- The front, sloping desk and roof of a wheeled cabinet for laser equipment.
- Datum: middle of the front, at floor level; x across, y back, z up.
- Side walls: inner faces at x = ±338. Their outline runs up the front from z = 108 to 1,042, slopes back to y = 170 at z = 1,212, then runs level to y = 1,110.
- Front door: 580 x 860 mm, centred at z = 578. Its rim shuts against this part's face all round.
- Control panel: 630 x 200 mm, centred on the slope, with M4 studs on a 608 x 178 mm rectangle. Its switches and screen reach inside.
- Signal lamp on the roof at x = 270, y = 470: 22 mm neck with a 3 mm lug against turning.
- Indoors, with welding dust. 120 a year.

Front, slope and roof can be one sheet: two bends of 45° replace two welded seams on the faces that people see and touch. The flat blank is about 2.1 m long and 676 mm wide, which fits between the side walls. It is 2 mm DC01, which folds cleanly to a 2 mm inside radius. Laser and brake need no special tools.

Every opening is cut in the flat. The doorway is 536 x 816 mm, so the door's rim has a 22 mm lap to shut on all round. It leaves 70 mm of sheet on each side, 62 mm below and 56 mm up to the bend, and that frame keeps the front stiff. The panel's opening is 586 x 156 mm, again with a 22 mm lap, which leaves room for four 4.5 mm holes for its studs. Corners are rounded to 10 mm. The lamp's hole has a notch for its lug.

The part in CadQuery (millimetres):

```python
"""Cabinet shell."""

import math

import cadquery as cq

CLEARANCE = {3: 3.4, 4: 4.5, 5: 5.5, 6: 6.6, 8: 9, 10: 11, 12: 13.5, 16: 18}  # ISO 273, medium; for M16 that has 17.5
SHEET, BEND_R = 2, 2
BUTTON_HOLE, BUTTON_NOTCH = 22.3, (3.2, 24.1)  # IEC 60947-5-1: the hole, its notch against turning, and the size over both
CABINET_WIDTH = 680
CABINET_LENGTH = 1110
CABINET_Z = (108, 1212)
CABINET_SLOPE = 170
FRONT_DOOR, FRONT_DOOR_UP = (580, 860), 578
PANEL = (630, 200)
DOOR_LAP = 22


def doorway(plane, size):
    """The opening behind a door."""
    opening = cq.Sketch().rect(size[0] - 2 * DOOR_LAP, size[1] - 2 * DOOR_LAP).vertices().fillet(10)
    return cq.Workplane(plane).placeSketch(opening).extrude(-SHEET)


CABINET_PATH = [(CABINET_LENGTH, CABINET_Z[1]), (CABINET_SLOPE, CABINET_Z[1]), (0, CABINET_Z[1] - CABINET_SLOPE), (0, CABINET_Z[0])]
CABINET_INSIDE = CABINET_WIDTH - 2 * SHEET
CABINET_DESK = cq.Plane((0, CABINET_SLOPE / 2, CABINET_Z[1] - CABINET_SLOPE / 2), (1, 0, 0), (0, -1, 1))
CABINET_FRONT = cq.Plane((0, 0, FRONT_DOOR_UP), (1, 0, 0), (0, -1, 0))
BEACON_AT = (270, 470)

# The bent sheet: its outer path, and the same path one thickness further in
miter = SHEET * math.tan(math.radians(22.5))
inner_path = [
    (CABINET_LENGTH, CABINET_Z[1] - SHEET),
    (CABINET_SLOPE + miter, CABINET_Z[1] - SHEET),
    (SHEET, CABINET_Z[1] - CABINET_SLOPE - miter),
    (SHEET, CABINET_Z[0]),
]
shell = (
    cq.Workplane("YZ")
    .polyline(CABINET_PATH + inner_path[::-1])
    .close()
    .extrude(CABINET_INSIDE / 2, both=True)
)
for path, r in ((CABINET_PATH, BEND_R + SHEET), (inner_path, BEND_R)):
    for y, z in path[1:3]:
        shell = shell.edges(cq.selectors.NearestToPointSelector((0, y, z))).fillet(r)

# Desk panel, with the holes for its screws
shell = shell.cut(doorway(CABINET_DESK, PANEL))
shell = shell.cut(
    cq.Workplane(CABINET_DESK)
    .rarray(PANEL[0] - DOOR_LAP, PANEL[1] - DOOR_LAP, 2, 2)
    .circle(CLEARANCE[4] / 2)
    .extrude(-SHEET)
)

# Front door
shell = shell.cut(doorway(CABINET_FRONT, FRONT_DOOR))

# Beacon hole and its notch
reach = BUTTON_NOTCH[1] - BUTTON_HOLE / 2
shell = shell.cut(
    cq.Workplane("XY", origin=(*BEACON_AT, CABINET_Z[1]))
    .circle(BUTTON_HOLE / 2)
    .extrude(-SHEET)
    .moveTo(0, reach / 2)
    .rect(BUTTON_NOTCH[0], reach)
    .extrude(-SHEET)
)

result = shell
```
